- Moving plate of a holding brake: springs push it onto a friction disc, and a magnet pulls it back 0.15 mm.
- All positions are from the shaft's axis; angles run from +x, with +y up.
- Magnet behind it: pole rings 48 to 60 mm and 78 to 99.5 mm across.
- Six springs, 7.5 mm across, 136 N each, press at radius 44.5, every 60 degrees from 0.
- Friction disc in front: track 62 to 79 mm across.
- Three fixed sleeves, 8 mm across, at radius 44.5, at 30, 150 and 270 degrees, guide it and stop it turning against 11.5 N m.
- A fixed cable trough, 32.4 mm wide, crosses the top with its underside 41 mm above the axis. The plate must not touch it.
- A 47 mm bearing passes through the middle at assembly.
- 3,000 a year.

This plate closes the magnet's circuit, so it is steel, S235, and its thickness follows from the flux. The inner pole faces it over π/4 × (60² - 49²) = 942 mm². At 4.75 mm thick, the plate offers π × 60 × 4.75 = 895 mm² where the flux turns outward, nearly the same.

The 49 mm bore lets the bearing through with 1 mm a side.

The sleeves run in three notches, 8.25 mm wide and open to the rim. They leave 0.125 mm a side, enough to slide but little to rattle. Each takes 11,500 / 44.5 / 3 = 86 N. The notch for the trough clears it by 0.6 mm or more.

With a stroke of only 0.15 mm, flatness decides whether the brake frees itself. The outline is laser-cut, and both faces are then ground, parallel within 0.02 mm.

The model, in build123d:

```python
"""Brake armature."""

from build123d import *

BRAKE_D = 100
DUCT_W = 32.4
DUCT_FLOOR = 41
DUCT_PLAY = 0.1
ARMATURE_BORE, ARMATURE_CLEAR = 49, 0.6  # round the rear bearing as it passes, and beside the duct
BRAKE_PCD, SLEEVE_ANGLES = 89, (30, 150, 270)
ARMATURE_T = 4.75
NOTCH_W = 8.25


def brake_outline(bore, clear=0.0):
    """A ring with a notch for the duct."""
    with BuildSketch() as outline:
        Circle(BRAKE_D / 2)
        with Locations((0, DUCT_FLOOR - clear)):
            Rectangle(DUCT_W + 2 * (DUCT_PLAY + clear), BRAKE_D, align=(Align.CENTER, Align.MIN), mode=Mode.SUBTRACT)
        Circle(bore / 2, mode=Mode.SUBTRACT)
    return outline.sketch


def armature_outline():
    rim = brake_outline(ARMATURE_BORE, ARMATURE_CLEAR)
    with BuildSketch() as outline:
        add(rim)
        with PolarLocations(BRAKE_PCD / 2 + NOTCH_W, len(SLEEVE_ANGLES), start_angle=SLEEVE_ANGLES[0]):
            SlotCenterToCenter(2 * NOTCH_W, NOTCH_W, mode=Mode.SUBTRACT)  # the sleeves guide it and take its torque
    return outline.sketch


with BuildPart() as armature:
    extrude(armature_outline(), amount=ARMATURE_T)

result = armature.part
```
